Each end of a greenhouse spray boom is a length of pipe that carries water and six nozzles; 300 a year. Distances count from the boom's middle. The pipe screws 18 mm into an Rp1 tee whose mouth is at 1,705 mm, and a G1 cap closes its outer end. Bought nozzle bodies clamp round a 33.7 mm pipe at 1,800 mm and every 400 mm up to 3,800 mm, each with a 10 mm spigot pointing up into it from below. A stay holds the pipe up at 3,245 mm. The columns' faces stand at 3,950 mm and need 60 mm of clearance. Water comes at up to 6 bar, with fertiliser. If the end snags, 85 N pushes it sideways.

The nozzle bodies and the pipe threads settle the outside: DN25 pipe, 33.7 mm. The wall is mine to choose, and the thread decides it. At the tee's mouth the snag gives 85 N x 2,155 mm = 183 N m. With a 4 mm wall, some 2.3 mm is left under the thread's root, which gives 1,314 mm³ and 139 MPa. I allow 170 MPa for 6063-T6. Water pressure adds next to nothing.

Aluminium keeps the pipe to about 2.2 kg, which matters so far from the boom's middle. It is left bare; how it stands up to fertiliser is to be tested.

It is 2,173 mm long: 18 mm inside the tee, and ending at 3,860 mm. That puts the last nozzle 60 mm from the end, clear of the cap, and leaves over 80 mm to the column.

The pipe is cut from stock and threaded R1 for the tee and G1 for the cap. The six 10 mm holes are drilled in one line through the lower wall only, so all nozzles point the same way.

CAD program (FreeCAD, mm):

```python
"""Outer pipe. x runs outwards from its inner end, which lies 1,687 mm from the boom's middle; z points up."""

import FreeCAD as App
import Part
from FreeCAD import Vector

X = Vector(1, 0, 0)
Z = Vector(0, 0, 1)
ORIGIN = Vector(0, 0, 0)
G1 = 33.25
PIPE_D = 33.7  # DN25
PIPE_WALL, PIPE_THREAD, FEED_HOLE, BOOM_END, NOZZLE_COUNT = 4, 18, 10, 3860, 20  # the caps pass 100 mm columns by 80 mm
NOZZLE_PITCH = 400
NOZZLE_XS = [NOZZLE_PITCH * (k - (NOZZLE_COUNT - 1) / 2) for k in range(NOZZLE_COUNT)]
TEE_X = 1675
TEE_L = 60
OUTER_PIPE = (TEE_X + TEE_L / 2 - PIPE_THREAD, BOOM_END)


def rod(d, start, way, length):
    return Part.makeCylinder(d / 2, length, start, way)


def feed_holes(start, end):
    return [x - start for x in NOZZLE_XS if start < x < end]


def spray_pipe(start, end):
    pipe = rod(G1, ORIGIN, X, end - start)
    pipe = pipe.fuse(rod(PIPE_D, Vector(PIPE_THREAD, 0, 0), X, end - start - 2 * PIPE_THREAD)).removeSplitter()
    pipe = pipe.cut(rod(PIPE_D - 2 * PIPE_WALL, ORIGIN, X, end - start))
    for x in feed_holes(start, end):
        pipe = pipe.cut(rod(FEED_HOLE, Vector(x, 0, 0), -Z, PIPE_D))
    return pipe


result = spray_pipe(*OUTER_PIPE)
Part.show(result)
```
